The third compound gear of a servo turns on a fixed 2.0 mm hardened pin and drives the output wheel with 221 N at stall. Depths count down from the thrust face above it; a lower gear supports it 7.0 mm down, and the pair need 0.2 mm of end play. It is driven by an 11-tooth pinion, module 0.3, shift +0.4, 9.0 mm away, from 0 to 3.2 mm, with about 84 N. The output wheel has 42 teeth, module 0.4, shift -0.4, 11.0 mm away on the other side, from 2.9 to 6.9 mm; its shaft above the wheel is 6.5 mm across. The speed is 180 rpm, greased. Bores under 3 mm cannot be ground or lapped, and the yearly need is 50,000.

With 221 N on 13 small teeth, a pinion pressed into a soft wheel would be the weak link. Wheel and pinion are therefore one piece, metal injection moulded in MIM-8620, the powder grade like 16MnCr5, and case-hardened. The bore is reamed to 2.02 mm before hardening.

The centre distances give 49 teeth for the wheel and 13 for the pinion. The wheel's tip radius, 7.53 mm, passes the output shaft with 0.2 mm. The pinion's +0.4 shift leaves 1.25 mm of steel between bore and tooth root.

The wheel is 2.3 mm thick and ends 0.4 mm above the output wheel. The whole gear is 6.8 mm long, which leaves the end play. A 1.0 mm dish on the pinion's side thins the web to 1.3 mm, close to the pinion's own wall, so the piece shrinks evenly. The back is flat, and the gear stands on it in the furnace. Moulded root radii are 0.11 and 0.15 mm.

The part in build123d (millimetres):

```python
"""Gear 3. Dished wheel and pinion in one, standing on the wheel's flat back as in the furnace.

In the servo it is turned over: z = 0, the wheel's back, then lies 0.2 mm below the thrust face, and z runs down.
BUSH_Z, GEAR_3_Z and WHEEL_3_Z are heights in the servo, counted up from its underside.
"""

from math import acos, cos, hypot, pi, radians, sin, tan
from typing import NamedTuple
from build123d import *

class Gear(NamedTuple):
    module: float
    teeth: int
    shift: float
    backlash: float  # taken off each tooth's thickness
    root_r: float = 0.0  # of the moulded teeth

    @property
    def pitch_d(self):
        return self.module * self.teeth

    @property
    def tip_d(self):
        return self.pitch_d + 2 * self.module * (1 + self.shift)

    @property
    def root_d(self):
        return self.pitch_d - 2 * self.module * (1.25 - self.shift)


PRESSURE_ANGLE, SHIFT = 20, 0.4
WHEEL_3, PINION_3 = Gear(0.3, 49, -SHIFT, 0.02, root_r=0.11), Gear(0.4, 13, SHIFT, 0.015, root_r=0.15)
DRAFT = 0.5
END_PLAY = 0.2  # of this gear and the lower one together
CENTRE_BORE = 2.02
BUSH_Z = 34.5
GEAR_3_Z = 27.5
GEAR_3_TOP = BUSH_Z - END_PLAY
WHEEL_3_Z, DISH_FROM, DISH_TO, DISH_DEPTH = 32.0, 6.8, 11.6, 1.0
BREAK = 0.1


def lean(height, angle=DRAFT):
    return height * tan(radians(angle))


def half_pitch(gear):
    return 180 / gear.teeth


def polar(r, angle):
    return r * cos(angle), r * sin(angle)


def toothed(gear):
    """The outline of an involute gear, with a tooth on +X."""
    pressure = radians(PRESSURE_ANGLE)
    base, root, tip = gear.pitch_d / 2 * cos(pressure), gear.root_d / 2, gear.tip_d / 2
    thickness = pi / 2 + 2 * gear.shift * tan(pressure) - gear.backlash / gear.module

    def flank(r, side):
        roll = acos(base / r)
        return polar(r, side * (thickness / gear.teeth + tan(pressure) - pressure - tan(roll) + roll))

    foot = max(base, root + 1.2 * gear.root_r)
    with BuildSketch() as tooth:
        with BuildLine():
            for side in (1, -1):
                ThreePointArc(flank(foot, side), flank((foot + tip) / 2, side), flank(tip, side))
            ThreePointArc(flank(tip, 1), (tip, 0), flank(tip, -1))
            Polyline(flank(foot, 1), (0, 0), flank(foot, -1))
        make_face()
    with BuildSketch() as outline:
        Circle(root)
        with PolarLocations(0, gear.teeth):
            add(tooth.sketch)
        if gear.root_r:
            fillet([v for v in outline.vertices() if hypot(v.X, v.Y) < root + 0.01], gear.root_r)
    return outline.sketch


def section(*points):
    """Half the section of a round piece, as (diameter, height) corners."""
    with BuildSketch(Plane.XZ) as half:
        with BuildLine():
            Polyline([(d / 2, z) for d, z in points], close=True)
        make_face()
    return half.sketch


def bore_wall(d, z0, z1, edge=BREAK):
    """The corners of a bore with broken edges, from its top to its bottom."""
    return (d + 2 * edge, z1), (d, z1 - edge), (d, z0 + edge), (d + 2 * edge, z0)


bore_d = CENTRE_BORE

face, length, slope = GEAR_3_TOP - WHEEL_3_Z, GEAR_3_TOP - GEAR_3_Z, 2 * lean(DISH_DEPTH, 10)
with BuildPart() as gear:
    extrude(toothed(WHEEL_3), amount=face)
    extrude(toothed(PINION_3).rotate(Axis.Z, half_pitch(PINION_3)), amount=length)
    revolve(section((DISH_FROM, face), (DISH_FROM + slope, face - DISH_DEPTH), (DISH_TO - slope, face - DISH_DEPTH), (DISH_TO, face)), mode=Mode.SUBTRACT)
    revolve(section((0, 0), (0, length), *bore_wall(bore_d, 0, length, BREAK + (CENTRE_BORE - bore_d) / 2)), mode=Mode.SUBTRACT)

result = gear.part
```
